The leg of a small retractable landing gear hinges on this pin, which must stay still while the leg turns. It spans two aluminium walls, each 1.6 mm thick and 13.4 mm apart, with 3.0 mm holes chamfered 0.3 mm on the inside. Two brass bushes run on it, each 5.1 mm long, from 1.5 to 6.6 mm either side of the middle, with a fitted bore of 3.98 mm. A skid loads the hinge with 285 N across the pin. The motion is a quarter turn at a time, outdoors, with grease and some dust. Make 1,200 a year.

If the pin turned, it would wear thin aluminium instead of brass, so both ends are pressed in: 3.02 mm in 3.0 mm holes. The middle is 3.95 mm, which leaves 0.03 mm of running clearance in the bushes. Its shoulders are 13.4 mm apart and stop the pressing at the right depth.

Each end is 1.9 mm long. Its 0.3 mm lead-in chamfer stands outside the wall, so no bearing length is lost.

Half the load, 143 N, acts about 3.6 mm inboard of the wall's support. That bends the middle to 143 x 3.6 / 6.05 = 85 MPa, so wear decides the material, not strength. I turn 420 stainless soft, harden it to about 50 HRC and grind all three diameters. It resists damp without plating, which would spoil these fits.

CAD program (CadQuery, mm):

```python
"""Pivot pin."""

import cadquery as cq

LEAD_IN = 0.3
FRAME_GAP = 13.4
WALL = 1.6
BUSH_BORE = 4
PIVOT_HOLE_D, PIVOT_PRESS = 3, 0.02
PIVOT_PIN_D, PIVOT_END_D = BUSH_BORE - 0.05, PIVOT_HOLE_D + PIVOT_PRESS
PIVOT_PIN_L, PIVOT_END_L = FRAME_GAP, WALL + LEAD_IN  # its chamfers stand outside the walls

end = PIVOT_PIN_L / 2 + PIVOT_END_L
pin = (
    cq.Workplane("XY")
    .circle(PIVOT_END_D / 2)
    .extrude(end, both=True)
    .faces("<Z or >Z")
    .chamfer(LEAD_IN)
)
result = pin.union(cq.Workplane("XY").circle(PIVOT_PIN_D / 2).extrude(PIVOT_PIN_L / 2, both=True))
```
